A robotic mower's driven wheel needs a piece that joins gear motor, bearing and plastic chassis on one axis. Datum: the chassis pad's face on the wheel axis; z points outward, x fore and aft, y up, in mm.

- Chassis: a 46 port, with M5 threads at (±32, ±17).
- Gear motor: 42 across, mounting face at z −7, pilot 25 x 2, four M3 threads on a 32 circle at 45°, shaft 10.
- Bearing: 6203-2RS, 17 x 40 x 12, with a lip seal on each side, from z 3.5 to 15.5. It must come out outward with hand tools.
- The wheel turns beyond z 25.
- Load: 105 N across the axis at z 45, and 7 N m of motor reaction.
- Rain and wet clippings must not pass the port.
- The motor and this piece go into the chassis together, from outside.
- 8,000 a year.

Three fits have to share one axis, so a single piece carries them all. At 8,000 a year I die-cast it in A380 and turn only the spigot, seats and bore.

The 45.6 mm spigot enters the port with 0.2 mm all round. Its 42.8 mm groove squeezes a 2 mm O-ring to 1.6 mm. The bearing's lip seals shut the bore, with grease round its outer ring to fill the slide fit. Inside the spigot a 5 mm web takes the motor's pilot and four M3 screws. The 7 N m reaction puts 7 / (4 × 0.016) = 109 N on each.

The bearing slides in by hand against a 2.1 mm shoulder, and a bore circlip in a 42.5 x 1.85 mm groove keeps it. It can therefore come out without a press. The M3 heads reach 37.5 mm across, but a plain 38 mm bore to clear them would make the shoulder too low: a 6203 asks for 35.8 mm at most, and the ring's corner radius of 0.6 to 1 mm would leave 0.4 mm of face or none. So the bore closes to 35.8 mm, and four cast 6 mm pockets let the heads through. Between the pockets the ring has at least 2.1 − 1 = 1.1 mm of face. The nose tapers from 50 mm for draft and still leaves 3.3 mm of wall at that groove. It ends at z 21, 4 mm short of the wheel.

A 78 x 53 x 5 mm flange spreads the wheel load over the plastic pad, with 5.5 mm holes over the four threads.

The model, in build123d:

```python
"""Wheel support."""

import math
from build123d import *

DRAFT = 1.5
SLIP = 0.03
SIDES = (1, -1)
SUPPORT_FLANGE = (78, 50, 5)
SUPPORT_BOLTS = (32, 17)
SPIGOT_D, SPIGOT_L, SUPPORT_NOSE, SEAL_GROOVE = 45.6, 7, (50, 21), (42.8, -4.9, -2.2)
GEAR_PILOT = 25
GEAR_PCD = 32
BEARING, BEARING_AT, CLIP_GROOVE = (17, 40, 12), 3.5, (42.5, 1.85)  # 6203 with a DIN 472 ring
SHOULDER_D, HEAD_POCKET = 35.8, 6  # the widest bore that a 6203's shoulder may have, and the pockets through it for the M3 heads


def slope(degrees):
    return math.tan(math.radians(degrees))


def outline(points, r=0, inset=0):
    """A closed wire through (x, y) or (x, y, corner radius), drawn in by inset."""
    corners = [Vector(p[0], p[1]) for p in points]
    turn = math.copysign(1, sum(a.cross(b).Z for a, b in zip(corners, corners[1:] + corners[:1])))
    ends = []
    for k, corner in enumerate(corners):
        a, b = (corner - corners[k - 1]).normalized(), (corners[(k + 1) % len(corners)] - corner).normalized()
        corner = corner + Vector(-a.Y - b.Y, a.X + b.X) * (turn * inset / (1 + a.dot(b)))
        radius = points[k][2] if len(points[k]) > 2 else r
        radius = radius and max(radius - inset * turn * math.copysign(1, a.cross(b).Z), 0.3)
        half = math.acos(a.dot(b)) / 2
        reach, sag = radius * math.tan(half), radius / math.cos(half) - radius
        ends.append((corner - a * reach, corner + (b - a).normalized() * sag, corner + b * reach) if radius else (corner, corner))
    edges = []
    for this, following in zip(ends, ends[1:] + ends[:1]):
        edges += [Edge.make_three_point_arc(*this)] if len(this) == 3 else []
        edges.append(Edge.make_line(this[-1], following[0]))
    return Wire(edges)


def pad(points, root, tip, r=0, draft=DRAFT, inset=0, on=Plane.XY):
    """An outline drawn from the height root to the height tip, narrowing by its draft."""
    foot = on.offset(root) * outline(points, r, inset)
    if not draft:
        return Solid.extrude(Face(foot), on.z_dir * (tip - root))
    return Solid.make_loft([foot, on.offset(tip) * outline(points, r, inset + abs(tip - root) * slope(draft))], ruled=True)


def peg(d, root, tip, at=(0, 0), draft=1, on=Plane.XY):
    """A boss, pin or hole of diameter d at the height root, narrowing to the height tip."""
    base = Plane(on.from_local_coords((*at[:2], root)), on.x_dir, on.z_dir * math.copysign(1, tip - root))
    length = abs(tip - root)
    return Solid.make_cone(d / 2, d / 2 - length * slope(draft), length, base) if draft else Solid.make_cylinder(d / 2, length, base)


def turned(points, r=0):
    """A half section (radius, z) turned about Z."""
    return Solid.revolve(Face(Plane.XZ * outline(points, r)), 360, Axis.Z)


def cut(*tools):
    add(list(tools), mode=Mode.SUBTRACT)


def corners(x, y, at=(0, 0)):
    return [(at[0] + i * x, at[1] + j * y) for i in SIDES for j in SIDES]


def support_flange():
    l, w, _ = SUPPORT_FLANGE
    return [(-l / 2, -w / 2 + 1, 6), (0, -w / 2 - 1.5, 80), (l / 2, -w / 2 + 1, 6), (l / 2, w / 2 - 1, 6), (0, w / 2 + 1.5, 80), (-l / 2, w / 2 - 1, 6)]


def support_bore():
    """The turned inside of the wheel support, from the nose down: (radius, z). The bearing's outer ring slides in by hand, between a shoulder and a circlip; its seat is drawn at 40.03 and turned to 40 H7."""
    r, top, seat_top = (BEARING[1] + SLIP) / 2, SUPPORT_NOSE[1], BEARING_AT + BEARING[2]
    return [(r + 0.5, top), (r, top - 0.5), (r, seat_top + CLIP_GROOVE[1]), (CLIP_GROOVE[0] / 2, seat_top + CLIP_GROOVE[1]), (CLIP_GROOVE[0] / 2, seat_top), (r, seat_top),
            (r, BEARING_AT), (SHOULDER_D / 2, BEARING_AT), (SHOULDER_D / 2, -2), (GEAR_PILOT / 2, -2), (GEAR_PILOT / 2, -SPIGOT_L)]


d, z0, z1 = SEAL_GROOVE
r = SPIGOT_D / 2
with BuildPart() as support:
    add([pad(support_flange(), 0, SUPPORT_FLANGE[2], draft=3), peg(SUPPORT_NOSE[0], 1, SUPPORT_NOSE[1], draft=1.5)])
    add(turned([(0, 0), (r, 0), (r, z1), (d / 2, z1), (d / 2, z0), (r, z0), (r, 0.6 - SPIGOT_L), (r - 0.6, -SPIGOT_L), (0, -SPIGOT_L)]))
    cut(turned([*support_bore(), (0, -SPIGOT_L), (0, SUPPORT_NOSE[1])]))
    cut(*(peg(HEAD_POCKET, -2, BEARING_AT + 1, at, -1) for at in corners(GEAR_PCD / math.sqrt(8), GEAR_PCD / math.sqrt(8))))  # cast, so they widen outward
    with Locations(*corners(*SUPPORT_BOLTS)):
        Hole(2.75)
    with PolarLocations(GEAR_PCD / 2, 4, 45):
        Hole(1.7)

result = support.part
```
